- Sits on the upper end of a leg's barrel and houses the buffer that stops the rod at full reach.
- Datum: the barrel's end face, heights upward.
- Barrel: 124.44 mm outside at its end, 100 mm bore, eight M6 threads, 16 mm deep, on a 112.5 mm circle.
- A strike ring, 129.6 x 6 mm, rests 10 mm up; its 99.4 mm sleeve hangs into the barrel.
- On it lies a buffer, 95 x 117 x 82 mm, crushed by up to 28 mm.
- A cap closes the top, its rim 101 mm up, with a 138 x 1.5 mm male thread and a 139.94 mm pilot.
- A switch bracket needs two M5 threads, 62 and 80 mm up.
- The buffer pushes the cap off with 125 kN.
- Greasy inside, dusty outside; 120 a year.

The crushed buffer settles the bore. At 54 mm high it swells to about 127 mm if its own bore stays put, so the room is 130 mm wide. With 150 mm outside, the wall is 10 mm.

It is turned from C45 hollow bar. Room, cap thread and pilot are cut in one chucking. The cap guides the rod, so its pilot must also run true to the socket: the head is turned round, held by the room's bore on soft jaws turned in place, and the socket is cut. The weakest ring is the thread's run-out at 138.5 mm: 125,000 / 2,606 = 48 MPa.

A 5 mm deep socket centres the head on the barrel. Eight M6 screws hold it through a 10 mm floor, with their heads sunk 6.5 mm so that the strike ring lies flat. Under each head 3.5 mm remains, sheared at about 142 MPa in the worst stop. That is the spot to watch.

Two blind holes in the rim take a hook spanner for tightening the cap.

CAD program (CadQuery, mm):

```python
"""Barrel head. z = 0 is its lower rim, 5 mm below the barrel's end face."""

import cadquery as cq

EDGE = 0.5  # broken edge
LEAD_IN = 1
BARREL_BORE = 100
BARREL_SEAT_D = 124.5  # the socket's bore; the barrel's end is 0.06 smaller
BARREL_CIRCLE, TUBE_SCREWS = 112.5, 8
SCREW_SEAT = 6.5
UPPER_BUFFER_H = 82
STRIKE_T = 6
HEAD_D = 150
SPANNER_HOLE_D = 5
SPANNER_HOLE_Z = 47
HEAD_SOCKET, HEAD_FLOOR, HEAD_BORE, HEAD_THREAD, HEAD_PILOT, HEAD_PILOT_H, HEAD_CAP_SPIGOT = 5, 10, 130, 138, 140, 3, 13
CAP_POCKET_Z = -3
SENSOR_SCREWS_Z = (67, 85)
STRIKE_Z = HEAD_SOCKET + HEAD_FLOOR
HEAD_H = STRIKE_Z + STRIKE_T + UPPER_BUFFER_H - CAP_POCKET_Z
CLEARANCE = {5: 5.5, 6: 6.6, 8: 9, 10: 11, 12: 13.5, 14: 15.5, 16: 17.5, 20: 22}
COUNTERBORE = {6: 10.5, 8: 14}
DRILL_POINT = 0.3  # length of a drill's point, in diameters

HEAD_THREAD_Z = HEAD_H - HEAD_CAP_SPIGOT
# Half the section, as (radius, z), with its chamfers
HEAD = [
    (BARREL_SEAT_D / 2, LEAD_IN), (BARREL_SEAT_D / 2 + LEAD_IN, 0),
    (HEAD_D / 2 - 2, 0), (HEAD_D / 2, 2),
    (HEAD_D / 2, HEAD_H - EDGE), (HEAD_D / 2 - EDGE, HEAD_H),
    (HEAD_PILOT / 2 + EDGE, HEAD_H), (HEAD_PILOT / 2, HEAD_H - EDGE),
    (HEAD_PILOT / 2, HEAD_H - HEAD_PILOT_H - EDGE), (HEAD_THREAD / 2, HEAD_H - HEAD_PILOT_H - EDGE),
    (HEAD_THREAD / 2, HEAD_THREAD_Z), (HEAD_THREAD / 2 + 0.25, HEAD_THREAD_Z),
    (HEAD_THREAD / 2 + 0.25, HEAD_THREAD_Z - 4), (HEAD_BORE / 2, HEAD_THREAD_Z - 4),
    (HEAD_BORE / 2, STRIKE_Z), (BARREL_BORE / 2 + 0.15, STRIKE_Z),
    (BARREL_BORE / 2 + 0.15, HEAD_SOCKET + EDGE), (BARREL_BORE / 2 + 0.15 + EDGE, HEAD_SOCKET),
    (BARREL_SEAT_D / 2, HEAD_SOCKET),
]
piece = cq.Workplane("XZ").polyline(HEAD).close().revolve(360, (0, 0, 0), (0, 1, 0))

# The screws in the tube's end; the first stands half a pitch off the x axis.
piece = (
    piece.copyWorkplane(cq.Workplane("XY", origin=(0, 0, STRIKE_Z)))
    .polarArray(BARREL_CIRCLE / 2, 180 / TUBE_SCREWS, 360, TUBE_SCREWS)
    .cboreHole(CLEARANCE[6], COUNTERBORE[6], SCREW_SEAT, HEAD_FLOOR)
)

# Tapped holes for the sensor, M5
sensor_holes = (
    cq.Workplane("YZ", origin=(-HEAD_D / 2, 0, 0))
    .pushPoints([(0, z) for z in SENSOR_SCREWS_Z])
    .circle(5 / 2)
    .extrude((HEAD_D - HEAD_BORE) / 2 + EDGE)
)

# Two blind holes in the rim, for a hook spanner.
spanner_hole = (
    cq.Workplane("XY", origin=(0, 0, SPANNER_HOLE_Z))
    .polyline([
        (0, HEAD_D / 2),
        (SPANNER_HOLE_D / 2, HEAD_D / 2),
        (SPANNER_HOLE_D / 2, HEAD_D / 2 - 4),
        (0, HEAD_D / 2 - 4 - DRILL_POINT * SPANNER_HOLE_D),
    ])
    .close()
    .revolve(360, (0, 0, 0), (0, 1, 0))
)

result = piece.cut(sensor_holes).cut(spanner_hole).cut(spanner_hole.mirror("XZ"))
```
